Compressed air at up to 7 bar has to cross from a robot's plate to its tool each time they are clamped together, and this seal makes the joint. Below the plate's face is a hole 14 mm wide and 10 mm deep, with an 8 mm air passage in its floor, 2.25 mm off centre; above it, the tool plate closes down flat with a pocket 21 mm wide and 2.8 mm deep over the same centre. At least 7 mm must stay clear for the air. The seal sees oil mist and frequent changes, is replaced by hand without tools or glue, and is needed 8,000 times a year.

NBR stands oil, and 8,000 a year pays for a compression mould. The part is one ring that seals at both ends.

Its shank is 14.7 mm in a 14 mm hole, so it holds and seals by its own squeeze and pushes in by hand. It goes only 5.5 mm deep. On the floor, the rubber round its 10.3 mm bore would cover 1.1 mm of the offset passage; the 4.5 mm left below lets the air step sideways.

A 20 mm flange rests on the plate and fits the pocket with 0.5 mm all round. From it a narrow lip rises to 3.6 mm, so the 2.8 mm pocket squeezes it by 0.8 mm. The lip is under 1 mm wide at the top, with rounded edges, and yields more easily than a full-width ring would. The mould parts under the flange, which keeps flash off the lip.

The model, in CadQuery:

```python
"""Port bushing."""

import cadquery as cq

LEAD_IN = 0.6
BUSHING_CROWN = [(10, 0), (10, 0.4), (8.7, 1.7), (7.2, 1.7), (6, 3.6)]
BUSHING_BORE, BUSHING_LIP_R = 10.3, 0.4
BUSHING_SHANK_D = 14.7
BUSHING_SHANK_L = 5.5

bushing = (
    cq.Workplane("XZ")
    .polyline([
        (BUSHING_BORE / 2, -BUSHING_SHANK_L),
        (BUSHING_SHANK_D / 2, -BUSHING_SHANK_L),
        (BUSHING_SHANK_D / 2, 0),
        *BUSHING_CROWN,
        (BUSHING_BORE / 2, BUSHING_CROWN[-1][1]),
    ])
    .close()
    .revolve(360, (0, 0, 0), (0, 1, 0))
    .faces("<Z").edges(cq.selectors.RadiusNthSelector(-1)).chamfer(LEAD_IN)
    .faces(">Z").edges().fillet(BUSHING_LIP_R)
)

result = bushing
```
